- Carries a motor drive on the side of a vacuum valve, and lets the drive be removed while the valve stays shut tight. 400 a year.
- Datum: the valve body's face, at 0, and the stem's axis; y across, z up.
- Body: 76 mm wide, M4 threads 8.5 mm deep at y ±27, z ±5.5. A gland nose, 11.97 mm across, stands out 2.4 mm; its collar, 14 mm across, must be kept in.
- Drive housing: face at 14 mm, 140 mm wide and 72 mm high. Round seat 38 mm across, 3.5 mm deep; M4 threads 11 mm deep at y ±61.5, z ±18.
- Between them turns a coupling hub, 25 mm across, from 3 mm outward. Its M3 clamp screw must be reached from above after assembly, with the valve shut. The screw then leans 24° from upright, 8 mm off the axis, and its line crosses the middle 19.7 mm up.
- Loads: at most 4.8 N m of bending from weight (the whole valve's 3.7 kg taken at the drive's far end, 132 mm out), 3.2 N m of torque.
- In air; the body reaches 100 °C.

The plate must line up two shafts, so it registers on both sides: a 12 mm hole on the gland's nose, and a spigot of 37.97 mm, 3 mm high, in the housing.

I mill it from 6061, 134 × 46 × 14 mm, which leaves at least 5 mm from the outer screws' centres to the edges. It is powder coated with the seats masked.

The two sets of screws face opposite ways. Those into the body are sunk 5.5 mm from the drive side, deep enough for a 4 mm head on a 1.2 mm washer. Those into the housing go in from the valve side, outside the 76 mm body. Taking these out frees the drive and leaves the plate and gland alone.

A 34 mm passage gives the hub 4.5 mm all round. It stops 2.5 mm from the body's face, and that floor keeps the gland in. A 7 mm slot from the centre to the top edge lets a key reach the clamp screw: at the screw's 24° lean, a 2.5 mm key clears the slot's sides by 0.4 mm.

The part in build123d (millimetres):

```python
"""Mounting plate. Here x runs across and y up (the brief's y and z); z runs from the valve body's face toward the drive."""

from build123d import *

CLEAR = {2.5: 2.9, 3: 3.4, 4: 4.5}
SLIP = 0.03
EDGE = 0.3
BODY_SCREWS = [(y, z) for y in (-27, 27) for z in (-5.5, 5.5)]
LIP_R = 0.2
REGISTER_D = 12
PLATE_W, PLATE_H, PLATE_T, SLOT_W = 134, 46, 14, 7
PLATE_SCREWS = [(y, z) for y in (-61.5, 61.5) for z in (-18, 18)]
SPIGOT_D, SPIGOT_L, PASSAGE_D, REGISTER_L, SINK_D, SINK = 38, 3, 34, 2.5, 8, 5.5
CENTRE = [(0, 0)]
UP, DOWN = (Align.CENTER, Align.CENTER, Align.MIN), (Align.CENTER, Align.CENTER, Align.MAX)


def step(d, z0, z1, start=0, end=0):
    """One diameter of a turned profile, as (r, z), with a chamfer at its start or end."""
    r = d / 2
    return [(r - start, z0)] * bool(start) + [(r, z0 + start), (r, z1 - end)] + [(r - end, z1)] * bool(end)


def turned(profile, lips=()):
    with BuildSketch(Plane.XZ) as half:
        Polygon((0, profile[0][1]), *profile, (0, profile[-1][1]), align=None)
        for point in lips:
            fillet(half.vertices().sort_by_distance((*point, 0))[0], LIP_R)
    return revolve(half.sketch, Axis.Z)


def holes(plane, places, d, depth):
    with Locations(plane), Locations(*places):
        Cylinder(d / 2, depth, align=DOWN, mode=Mode.SUBTRACT)


with BuildPart() as plate:
    Box(PLATE_W, PLATE_H, PLATE_T, align=UP)
    top = PLATE_T + SPIGOT_L
    turned(step(SPIGOT_D - SLIP, PLATE_T, top, end=EDGE))  # centres in the housing
    Hole(REGISTER_D / 2)
    holes(Plane.XY.offset(top), CENTRE, PASSAGE_D, top - REGISTER_L)
    with BuildSketch(), Locations((0, PLATE_H / 2)):
        Rectangle(SLOT_W, PLATE_H)  # lets a key reach the coupling screw
    extrude(amount=top, mode=Mode.SUBTRACT)
    holes(Plane.XY.offset(PLATE_T), PLATE_SCREWS + BODY_SCREWS, CLEAR[4], PLATE_T)
    holes(Plane.XY.offset(PLATE_T), BODY_SCREWS, SINK_D, SINK)

result = plate.part
```
